Each of a sorting gripper's two jaws has a cross-piece that ties its two levers together and carries its fingers; with two a gripper, 2,000 are needed a year. From the jaw's pivot (x outward, y along the pivot, z up), the levers' inner faces are at y = ±29 and take M5 screws at x = 57 and 71, z = 0. Two 7.94 mm finger rods run along x at y = −10 and 23, z = −12, must not turn and must be replaceable, with 3.5 mm spring pins at x = 64. A slotted rail lies on top at z = 13, held by M4 screws at x = 66, y = 1 and 12, a 25 x 50 mm rubber pad is glued underneath, and a fingertip presses with 37 N, about 5 N m at the pivot, in wet waste.

The piece is a block with holes drilled from four sides, so it is sawn from stock flat bar, 28.575 x 31.75 mm, to 58 mm long, exactly the gap between the levers. 6061-T6 does not rust in wet waste, holds threads and keeps the piece light at about 0.13 kg.

Each end has two M5 threads 11 mm deep. A lever passes half of the 5 N m, and over the 14 mm between its screws that is 2,500 / 14 = 180 N a screw.

The finger holes are reamed to 8 mm through the full 28.6 mm depth, which gives the rods a long seat. Cross holes of 3.5 mm take the spring pins, so a bent finger can be changed, once the pad and the rail are off and the pin can be knocked out.

The rail's screws enter from below. Their 8 mm counterbores are 7.25 mm deep, so the heads lie under the surface and the pad can be glued flat over them.

The part in build123d (millimetres):

```python
"""Jaw bar."""

from collections import namedtuple
from build123d import *

WORLD = Location()
STOCK = 2
EDGE = 0.4
FACE_MILL = 63
CLEAR = {3: 3.4, 4: 4.5, 5: 5.5, 6: 6.6, 8: 9, 10: 11}
SPOT = {3: 6, 4: 8, 5: 9.5, 6: 11, 8: 15, 10: 18}
Facing = namedtuple("Facing", "side level window above", defaults=(None, STOCK))
Bore = namedtuple("Bore", "side level points d depth rough fit above", defaults=(0, False, 0))
Spigot = namedtuple("Spigot", "side level points d depth outer")
Pocket = namedtuple("Pocket", "side level outline depth")
Contour = namedtuple("Contour", "side level outline depth outer")
Flat = namedtuple("Flat", "side level span")
Pad = namedtuple("Pad", "side level points orbit")  # faced at the bottom of a narrow room
Drill = namedtuple("Drill", "side level points d depth above", defaults=(0,))
Spot = namedtuple("Spot", "side level points d depth")
Sink = namedtuple("Sink", "side level points d depth")  # ends in the drill's point
Ream = namedtuple("Ream", "side level points d depth")
Tap = namedtuple("Tap", "side level points d depth through", defaults=(False,))
Radial = namedtuple("Radial", "place d depth tap", defaults=(False,))  # a jig-drilled hole, down from its place


def outward(side):
    return Vector(*(float(side[0] + "1") * (axis == side[1]) for axis in "XYZ"))


def sign(side):
    return 1 if side[0] == "+" else -1


def plane(side, level):
    return {"X": Plane.YZ.offset(level), "Y": Plane.XZ.offset(-level), "Z": Plane.XY.offset(level)}[side[1]]


def seat(side, level, point):
    """A place on that side of a piece, with z pointing out of it."""
    flat = plane(side, level)
    return Location(Plane(flat.from_local_coords(point), x_dir=flat.x_dir, z_dir=outward(side)))


def disc(d, at=(0, 0)):
    return Face(Wire.make_circle(d / 2, Plane(origin=(*at, 0))))


def polygon(points, radius=0):
    face = Face(Wire.make_polygon([(*p, 0) for p in points]))
    return face.fillet_2d(radius, face.vertices()) if radius else face


def oblong(u0, v0, u1, v1, radius=0):
    return polygon([(u0, v0), (u1, v0), (u1, v1), (u0, v1)], radius)


def prism(side, level, outline, to):
    return Solid.extrude(plane(side, level) * outline, outward("+" + side[1]) * (to - level))


def spun(points, radius=0):
    """A solid about z from a half section of (diameter, z), or of (diameter, z, radius) where a corner is rounded."""
    section = polygon([(d / 2, z) for d, z, *_ in points])
    for d, z, *own in points:
        if d and (own or radius):
            section = section.fillet_2d(own[0] if own else radius, [section.vertices().sort_by_distance((d / 2, z))[0]])
    return Solid.revolve(Plane.XZ * section, 360, Axis.Z)


def rod(d, z0, z1, at=(0, 0)):
    return Solid.make_cylinder(d / 2, z1 - z0, Plane(origin=(*at, z0)))


def swept(cut):
    """The room that a machined feature clears."""
    if isinstance(cut, Radial):
        return [rod(cut.d, -cut.depth, 1).moved(cut.place)]
    way = sign(cut.side)
    if isinstance(cut, Facing):
        window = oblong(*cut.window, 16) if cut.window else oblong(-900, -900, 900, 900)
        return [prism(cut.side, cut.level, window, cut.level + way * (cut.above + 1))]
    if isinstance(cut, Pad):
        return [rod(FACE_MILL + 2 * cut.orbit, 0, STOCK + 1).moved(seat(cut.side, cut.level, p)) for p in cut.points]
    if isinstance(cut, Flat):
        return [prism(cut.side, cut.level, oblong(-6, cut.span[0], 6, cut.span[1]), cut.level + way * 3)]
    floor = cut.level - way * cut.depth
    if isinstance(cut, Pocket):
        return [prism(cut.side, floor, cut.outline, cut.level + way)]
    if isinstance(cut, Contour):
        return [prism(cut.side, floor, disc(cut.outer) - cut.outline, cut.level + way)]
    top = getattr(cut, "above", 0)
    if isinstance(cut, Spigot):
        section = [(cut.d, -cut.depth), (cut.outer, -cut.depth), (cut.outer, 0), (cut.d - 2 * EDGE, 0), (cut.d, -EDGE)]
    elif isinstance(cut, Sink):
        section = [(0, -cut.depth - 0.3 * cut.d), (cut.d, -cut.depth), (cut.d, 0), (0, 0)]
    elif isinstance(cut, Bore) and cut.fit:
        section = [(0, -cut.depth), (cut.d, -cut.depth), (cut.d, -EDGE), (cut.d + 2 * EDGE, 0), (0, 0)]
    else:
        section = [(0, -cut.depth), (cut.d, -cut.depth), (cut.d, top), (0, top)]
    return [spun(section).moved(seat(cut.side, cut.level, p)) for p in cut.points]


def machine(cuts, frame=WORLD):
    """Takes machined features off the piece that is being built."""
    for cut in cuts:
        add([room.moved(frame) for room in swept(cut)], mode=Mode.SUBTRACT, clean=False)


BODY_D = 56
LEVER_Y = BODY_D / 2 + 1
LEVER_SCREWS = [(57, 0), (71, 0)]
BAR_W = 28.575
BAR_H = 31.75
RAIL_X = 66
BAR_X, BAR_Z = (78 - BAR_W, 78), (13 - BAR_H, 13)
FINGER_Y = (-10, 23)
FINGER_Z = -12
RAIL_SCREWS = [(RAIL_X, 1), (RAIL_X, 12)]
RAIL_SEAT_Z = -11.5
FINGER_PIN_X, FINGER_PIN = 64, (3.5, 16)  # a cross pin keeps each finger from turning
FINGER_PINS = [(FINGER_PIN_X, y) for y in FINGER_Y]
BAR_CUTS = [Spot("-Z", BAR_Z[0], RAIL_SCREWS, SPOT[4], RAIL_SEAT_Z - BAR_Z[0]), Drill("-Z", RAIL_SEAT_Z, RAIL_SCREWS, CLEAR[4], BAR_Z[1] - RAIL_SEAT_Z)]
BAR_JIG = [Ream("+X", BAR_X[1], [(y, FINGER_Z) for y in FINGER_Y], 8, BAR_W), Drill("-Z", BAR_Z[0], FINGER_PINS, FINGER_PIN[0], BAR_H)]
BAR_JIG += [Tap(side, LEVER_Y * sign(side), LEVER_SCREWS, 5, 11) for side in ("+Y", "-Y")]
blank = prism("+Y", -LEVER_Y, oblong(BAR_X[0], BAR_Z[0], BAR_X[1], BAR_Z[1]), LEVER_Y)
cuts = BAR_CUTS + BAR_JIG

with BuildPart() as piece:
    add(blank)
    machine(cuts)

result = piece.part
```
